- Job: the floor of a small sieving basket, which holds back particles over 100 µm.
- Datum: the basket's axis.
- Before the frame is injected, the piece lies in a round mould cavity of 13.04 mm radius. It must centre itself there, with no pins.
- Polypropylene then covers its rim above and below, and has to flow round the edge. The opening left is 21.3 mm across in the mould and 21 mm after shrinkage.
- A cloth sleeve, 24.1 mm inside and 24.3 mm outside, stands on it.
- At least 1 mm of the rim must stay covered all round, however the piece lies.
- Load: 10 N from a blunt pestle, 8 mm across.
- Contact with buffers and ethanol; gamma sterilised.
- Quantity: 2,000,000 a year.

The piece has to find its own centre and still leave the melt a way round its edge. A plain disc that filled the cavity would centre well but block the flow. I therefore cut a 24.6 mm disc with four blunt ears. Their corners reach 12.8 mm radius, about 0.25 mm short of the wall, while the round edge between them stays 0.74 mm clear.

Pushed as far aside as the ears allow, 0.34 mm, the disc still has 1.29 mm of its rim covered. When centred, it also reaches just past the sleeve that stands on it, except at the sleeve's lap.

The cloth is nylon 66 monofilament, 0.1 mm thick, with 60 µm threads and 100 µm openings. Once the shrinkage slack is taken up, 10 N on the pestle pulls each thread to roughly 100 MPa, a fraction of what drawn nylon bears; this is to be tested. A steel-rule die cuts the whole outline in one stroke.

The part in CadQuery (millimetres):

```python
"""Floor mesh."""

from math import cos, radians, sin
import cadquery as cq

MESH_T = 0.1
DISC_D = 24.6
EARS = 4  # blunt corners that centre the disc in the cavity of the mould
EAR_ANGLE = 16  # degrees from a corner to where its flanks meet the round edge


def polar(radius, angle):
    """The point at a radius and an angle in degrees."""
    return radius * cos(radians(angle)), radius * sin(radians(angle))


half_angle = 180 / EARS - EAR_ANGLE  # half of each round edge between two ears
ear_radius = DISC_D / 2 / cos(radians(EAR_ANGLE))

disc = cq.Workplane("XY").moveTo(*polar(DISC_D / 2, -half_angle))
for start in range(0, 360, 360 // EARS):
    ear = start + 180 / EARS
    disc = (
        disc.threePointArc(polar(DISC_D / 2, start), polar(DISC_D / 2, start + half_angle))
        .lineTo(*polar(ear_radius, ear))
        .lineTo(*polar(DISC_D / 2, ear + EAR_ANGLE))
    )

result = disc.close().extrude(MESH_T)
```
